In a two-finger gripper, one servo moves both fingers. This part takes the servo's torque, swings one finger, and drives an equal, mirrored partner whose axis is 22 away. Depths are measured back from the fingers' front plane.

- Servo: boss 11.8 in diameter, down to depth 4.8. Its two-armed horn has a 6.8 hub and arms reaching 8.1 with 1.9 tip radius; it ends at 8.2. An M2.5 screw with a 4.7 head holds it from behind. The servo's case, 12 wide, starts at depth 0 and reaches 6.25 past the axis on the finger's side.
- Finger: pivots on a 3 mm shoulder, 30 from the servo axis. Its body starts at depth 6.0.
- Housing: free from depth −0.3 to 11.6.
- Motion: from level to 66° down, at 300°/s. The partner's axis is level with this one, on the side away from the finger.

Torque is limited to 0.3 N m, 0.6 at stall; half goes to the partner. Classroom use. 400 a year.

Equal gears 22 apart have a pitch radius of 11, so module 1 gives 22 teeth. Only 66° is used. Nine teeth cover that, with more than a tooth to spare at each end.

Half the stall torque puts 0.3 / 0.011 = 27 N on a tooth. At the tip it acts 2.25 above a root 1.5 thick. Over a 10.8 face that is 27 × 2.25 × 6 / (10.8 × 1.5²) = 15 MPa, which PA12, with a strength of about 45, carries. Printed from powder, sector and link are one piece, with no joint to work loose. Each tooth is 0.2 thinner than nominal, to give the printed flanks play.

A 13 mm recess lets the toothed rim reach round the servo's boss, which makes the wide face possible. Below it a pocket with 0.2 play takes the horn, so its arms carry the torque and the screw only holds. The screw's head is sunk 1.5 into the back.

The link is 6.4 wide. At its end it thins to 5.7 and passes 0.3 in front of the finger. The pivot hole is reamed to 3.05.

The link's front face lies at depth 0. Carried in to 7 from the axis, it would rub on the servo's case, whose corner reaches 8.7 from the axis at that same depth. So out to 9.5 from the axis this face is cut down to depth 0.4, level with the rim. The link then passes 0.4 behind the case, and the step stays 0.8 outside its corner.

The model, in build123d:

```python
"""Driven link. The origin is on the servo's axis, in the fingers' front plane; X runs along the link and Z forward, so depths are negative."""

import math
from build123d import *

def polar(r, degrees, about=(0, 0)):
    return about[0] + r * math.cos(math.radians(degrees)), about[1] + r * math.sin(math.radians(degrees))


GEAR_TEETH = 22
GEAR_Z = (-5.2, -11.2)
GEAR_BACKLASH = 0.2
TEETH_TO, GEAR_RECESS = -0.4, 13  # the toothed rim reaches round the servo's boss
CASE_ROOM = 19  # within this diameter the link is level with the rim, clear of the servo's case
LINK = 30
LINK_DROP = 26
LINK_EYE = 3.5
LINK_W = 6.4
LINK_CHEEK = 5.7
PIN_HOLE = 3.05
SPLINE_END = -8.2
GEAR_WEB = -9.7
HORN_HUB = 3.4
HORN_ARM = 6.2
HORN_TIP = 1.9
HORN_PLAY = 0.2


def top(z):
    return Plane.XY.offset(z)


def taut_outline(circles):
    """The outline that a string takes anticlockwise round circles (x, y, r); a negative r is a hollow."""
    spans = []
    for (x0, y0, r0), (x1, y1, r1) in zip(circles, circles[1:] + circles[:1]):
        out = math.degrees(math.atan2(y1 - y0, x1 - x0) - math.acos((r0 - r1) / math.hypot(x1 - x0, y1 - y0)))
        spans.append((polar(r0, out, (x0, y0)), polar(r1, out, (x1, y1))))
    with BuildSketch() as sketch:
        with BuildLine():
            for (start, end), (onward, _) in zip(spans, spans[1:] + spans[:1]):
                TangentArc(end, onward, tangent=Line(start, end) % 1)
        make_face()
    return sketch.sketch


def slab(sketch, z0, z1, mode=Mode.ADD, plane=Plane.XY):
    extrude(plane.offset(z0) * sketch, amount=z1 - z0, dir=plane.z_dir, mode=mode)


def turned(*profile):
    """A profile of (radius, z) turned about Z."""
    with BuildPart() as part:
        with BuildSketch(Plane.XZ):
            Polygon(*profile, align=None)
        revolve(axis=Axis.Z)
    return part.part


def holes(plane, points, d, depth, lead=0.0, way=-1, pilot=None):
    """Holes from a plane, down or (way=1) up, with a chamfered mouth; pilot: (diameter, depth) of the drilling that runs on."""
    profile = [(0, 0), (d / 2 + lead, 0), *([(d / 2, lead)] if lead else []), (d / 2, depth)]
    if pilot:
        profile += [(pilot[0] / 2, depth), (pilot[0] / 2, pilot[1]), (0, pilot[1] + pilot[0] / 2 * math.tan(math.radians(20)))]
    else:
        profile += [(0, depth)]
    cutter = turned(*((r, way * z) for r, z in profile))
    with Locations(*(plane.location * Pos(*p) for p in points)):
        add(cutter, mode=Mode.SUBTRACT)


def slots(points, d, travel, way=0):
    with BuildSketch() as sketch:
        with Locations(*points):
            SlotCenterToCenter(travel, d, rotation=way)
    return sketch.sketch


def slot(a, b, width):
    return slots([((a[0] + b[0]) / 2, (a[1] + b[1]) / 2)], width, math.dist(a, b), math.degrees(math.atan2(b[1] - a[1], b[0] - a[0])))


def sector(mesh, phase):
    """Nine involute teeth of module 1 about the direction mesh, on a hub at their root."""
    pitch, step = GEAR_TEETH / 2, 360 / GEAR_TEETH
    base, root, tip = pitch * math.cos(math.radians(20)), pitch - 1.25, pitch + 1
    involute = lambda r: math.degrees(math.tan(a := math.acos(base / r)) - a)
    half = lambda r: math.degrees((math.pi - 2 * GEAR_BACKLASH) / 4 / pitch) + involute(pitch) - involute(max(r, base))
    with BuildSketch() as sketch:
        Circle(root)
        for k in range(-4, 5):
            middle = mesh + (k + phase) * step
            with BuildLine():
                flanks = [[polar(r, middle + s * half(r)) for r in (base, pitch + 0.1, tip)] for s in (-1, 1)]
                for flank in flanks:
                    ThreePointArc(*flank)
                Line(flanks[0][2], flanks[1][2])
                Polyline(flanks[0][0], (0, 0), flanks[1][0])
            make_face()
    return sketch.sketch


def horn_outline(play=0):
    return taut_outline([(0, 0, HORN_HUB + play), (0, HORN_ARM, HORN_TIP + play), (0, 0, HORN_HUB + play), (0, -HORN_ARM, HORN_TIP + play)])


side = 1

with BuildPart() as part:
    slab(sector(180 + side * LINK_DROP, 0 if side > 0 else 0.5), GEAR_Z[1], TEETH_TO)
    holes(top(TEETH_TO), [(0, 0)], GEAR_RECESS, TEETH_TO - GEAR_Z[0])
    slab(slot((0, 0), (LINK - 8.5, 0), LINK_W), *GEAR_Z[::-1])
    slab(slot((7 + LINK_W / 2, 0), (LINK - 8.5, 0), LINK_W), GEAR_Z[0], 0)
    holes(top(0), [(0, 0)], CASE_ROOM, -TEETH_TO)
    slab(taut_outline([(LINK - 8.5, 0, LINK_W / 2), (LINK, 0, LINK_EYE)]), -LINK_CHEEK, 0)
    holes(top(0), [(LINK, 0)], PIN_HOLE, LINK_CHEEK)
    if side > 0:
        slab(horn_outline(HORN_PLAY), SPLINE_END, TEETH_TO, Mode.SUBTRACT)
        holes(top(GEAR_Z[1]), [(0, 0)], 2.7, 6, way=1)
        holes(top(GEAR_Z[1]), [(0, 0)], 5.2, GEAR_WEB - GEAR_Z[1], way=1)
    else:
        holes(top(GEAR_Z[1]), [(0, 0)], PIN_HOLE, 6, way=1)

result = part.part
```
